Each footrest of the rowing machine needs a load-bearing core under its plastic tread. Take the tread's heel end as zero and its flat underside as the top.

- A cross bar 40 mm wide runs below, centred at 226.5 mm, its top face 26 mm down. Two M8 screws, 44 mm apart across the footrest, come up through it into an 8 mm tapped plate, 80 mm long, which your piece must hold.
- Four tread bosses, 8.5 mm across, pass through at 15 and 294 mm, 36.5 mm either side of centre. Their spacing varies by up to 0.5 mm lengthwise.
- A 38 mm strap, centred at 212 mm, drops 56 mm either side of centre and crosses underneath, 13 to 14.5 mm down.
- The shell below is 127 mm wide inside, from 2.5 to 315.5 mm, with 20 mm corners.

A foot pushes 600 N, at worst on the heel end. 8,000 a year.

The core has to bridge from the cross bar to the heel and leave a way for the strap. A U-channel does both: 3 mm S355 sheet, laser cut, bent on a press brake and powder coated after the tapped plate is welded in.

It is 110 mm wide, just inside the strap, and runs from 5 to 304 mm. The flanges are 26 mm deep, so they and the plate land on the cross bar together. With 600 N on the heel end, 181 mm from the plate's edge, the moment is 109 N m. On a section modulus of 1,100 mm³ that is 99 MPa.

Each flange has a 38.8 x 4 mm slot, 15 mm down, for the strap. The boss holes are 9.2 mm wide and 10.2 mm long, to take up the tread's variation. Over the first 21 mm at the heel the flanges are cut away, since their corners would strike the shell's rounded ones.

The part in FreeCAD (millimetres):

```python
"""Platform, drawn upside down: x runs from the tread's heel end, z down from the tread's underside."""

import FreeCAD as App
import Part
from FreeCAD import Vector

BOSS_D = 8.5
BOSS_PLAY = 1  # long mouldings vary in length, so their bosses stand in slots that are so much longer than wide
STEP_L = 318
PLATFORM_W = 110
PLATFORM_H = 26
PLATFORM_T = 3
STEP_SCREWS = [(x, y) for x in (15, 294) for y in (-36.5, 36.5)]
STRAP_X = 212
STRAP_W = 38
STRAP_UNDER = 13


def edges_along(shape, axis):
    """The straight edges of a box that run along the given axis."""
    return [e for e in shape.Edges if abs(e.tangentAt(e.FirstParameter).dot(axis)) > 0.99]


def trough(x0, x1, width, height, z, radius):
    """A block standing on the given z, with its two long bottom edges rounded."""
    block = Part.makeBox(x1 - x0, width, height, Vector(x0, -width / 2, z))
    bottom = [e for e in edges_along(block, Vector(1, 0, 0)) if e.CenterOfMass.z < z + height / 2]
    return block.makeFillet(radius, bottom)


def channel(x0, x1, width, height, t):
    """A sheet bent to a U, with its back on z = 0 and flanges of the given height."""
    outer = trough(x0, x1, width, height, 0, 2 * t)
    inner = trough(x0, x1, width - 2 * t, height, t, t)
    return outer.cut(inner)


def slot(x, y, length, width, height):
    """A round-ended slot along x, centred on x, y and rising from z = 0."""
    r = width / 2
    dx = (length - width) / 2
    a = Vector(x - dx, y - r, 0)
    b = Vector(x + dx, y - r, 0)
    c = Vector(x + dx, y + r, 0)
    d = Vector(x - dx, y + r, 0)
    outline = Part.Wire([
        Part.LineSegment(a, b).toShape(),
        Part.Arc(b, Vector(x + dx + r, y, 0), c).toShape(),
        Part.LineSegment(c, d).toShape(),
        Part.Arc(d, Vector(x - dx - r, y, 0), a).toShape(),
    ])
    return Part.Face(outline).extrude(Vector(0, 0, height))


notches = [
    Part.makeBox(
        2 * 26, 4 * PLATFORM_T, PLATFORM_H,
        Vector(-26, side * PLATFORM_W / 2 - 2 * PLATFORM_T, 0),
    )
    for side in (-1, 1)
]

screw_slots = [
    slot(x, y, BOSS_D + 0.7 + BOSS_PLAY, BOSS_D + 0.7, PLATFORM_T)
    for x, y in STEP_SCREWS
]

strap_slot = Part.makeBox(
    STRAP_W + 0.8, 2 * PLATFORM_W, 4,
    Vector(STRAP_X - (STRAP_W + 0.8) / 2, -PLATFORM_W, STRAP_UNDER),
)
strap_slot = strap_slot.makeFillet(1, edges_along(strap_slot, Vector(0, 1, 0)))

result = channel(5, STEP_L - 14, PLATFORM_W, PLATFORM_H, PLATFORM_T)
for cutter in notches + screw_slots + [strap_slot]:
    result = result.cut(cutter)

Part.show(result)
```
